To close or trip a breaker, a latch shaft of 13.95 mm is turned by about 22.5°, either by a solenoid or by a push button. One lever on the shaft serves both, and the closing and trip shafts use the same piece: 1,200 a year. From the shaft's axis, the solenoid's 8 mm plunger pushes up on a line 34 mm to the front, starting 6 mm below the axis. The button's 10 mm rod pushes to the rear on a line 40 mm above, starting 6 mm in front. The plunger's stroke is 12 mm, the rod's 14 mm. The solenoid gives up to 130 N. A 4 x 24 mm grooved pin joins lever and shaft, at 45°, rising to the rear. In the trip shaft its hole is 6.8 mm wide, so that the lever can fall back while the latch still holds the shaft turned; there the lever must turn freely on the shaft.

Two pushes at right angles ask for an L: one arm forward, one arm up, each 12 mm wide so that its face lies 6 mm from the axis where the plungers start. The plunger bears at its inner edge, 30 mm out, and the rod at its lower edge, 35 mm up, so their strokes turn the lever by 22.6° and 22.5°. The shaft's flat lies square to the latch only at 25°, but at 22.5° its edge, 10 mm from the axis, stands just 10 x sin 2.5° = 0.4 mm proud; the latch passes 1.5 mm from the axis, and is free.

The arms are longer than the push lines, 43 and 50 mm, because they tilt. At 22.5° their tips still reach about 41 and 48 mm out, past the edge of plunger and rod.

Strength does not set the thickness; 130 N x 34 mm is only 4.4 Nm. The cross pin does: its 4 mm hole runs inside the plate, and 10 mm leaves 3 mm of steel on each side. A round hub of 26 mm takes the whole 24 mm pin.

The profile is laser-cut from C45. The shaft's bore is reamed to 14 mm, which leaves 0.05 mm of play for the lever to turn on the trip shaft; the pin's hole is only drilled, which is all that a grooved pin needs. The lever is zinc-plated.

The part in build123d (millimetres):

```python
"""Release lever. The shaft's axis is Z; X points to the rear and Y up."""

import math
from build123d import *

def polar(centre, radius, angle):
    return (centre[0] + radius * math.cos(math.radians(angle)), centre[1] + radius * math.sin(math.radians(angle)))


def heading(a, b):
    return math.degrees(math.atan2(b[1] - a[1], b[0] - a[0]))


ZERO = (0, 0)
HALF_SHAFT_D = 14
RELEASE_HALF = 6
RELEASE_PIN_ANGLE = 45
SOLENOID_ARM = 34
BUTTON_ARM = 40


def radial(z, angle=0):
    """Sketch plane for a cross hole in a shaft along Z."""
    return Plane((0, 0, z), x_dir=(0, 0, 1), z_dir=(*polar(ZERO, 1, angle), 0))


def deflection(a, b, c):
    return (heading(b, c) - heading(a, b) + 180) % 360 - 180


def outline(corners, plane=Plane.XY):
    """A closed outline through corners (u, v) or (u, v, radius)."""
    ends = []
    for a, b, c in zip([corners[-1], *corners], corners, [*corners[1:], corners[0]]):
        radius, turn = (b[2] if len(b) > 2 else 0), deflection(a, b, c)
        back = radius * math.tan(math.radians(abs(turn) / 2))
        ends.append((polar(b, back, heading(b, a)), polar(b, back, heading(b, c)), -math.copysign(radius, turn)))
    with BuildSketch(plane) as sketch:
        with BuildLine():
            for (start, end, radius), following in zip(ends, [*ends[1:], ends[0]]):
                if radius:
                    RadiusArc(start, end, radius)
                if math.dist(end, following[0]) > 1e-6:
                    Line(end, following[0])
        make_face()
    return sketch.sketch


def circles(d, places=(ZERO,), plane=Plane.XY):
    with BuildSketch(plane) as sketch:
        with Locations(*places):
            Circle(d / 2)
    return sketch.sketch


def cut(sketch, depth=None):
    """Cuts right through, or to a depth along the sketch's normal."""
    extrude(sketch, amount=depth or 2000, both=depth is None, mode=Mode.SUBTRACT)


def drill(d, places=(ZERO,), plane=Plane.XY, depth=None):
    cut(circles(d, places, plane), depth)


w = RELEASE_HALF
with BuildPart() as part:
    extrude(outline([(w, -w), (w, BUTTON_ARM + 10, 3), (-w, BUTTON_ARM + 10, 3), (-w, w), (-SOLENOID_ARM - 9, w, 3), (-SOLENOID_ARM - 9, -w, 3)]), 5, both=True)
    extrude(circles(26), 5, both=True)
    drill(HALF_SHAFT_D)
    drill(4, plane=radial(0, RELEASE_PIN_ANGLE))

result = part.part
```
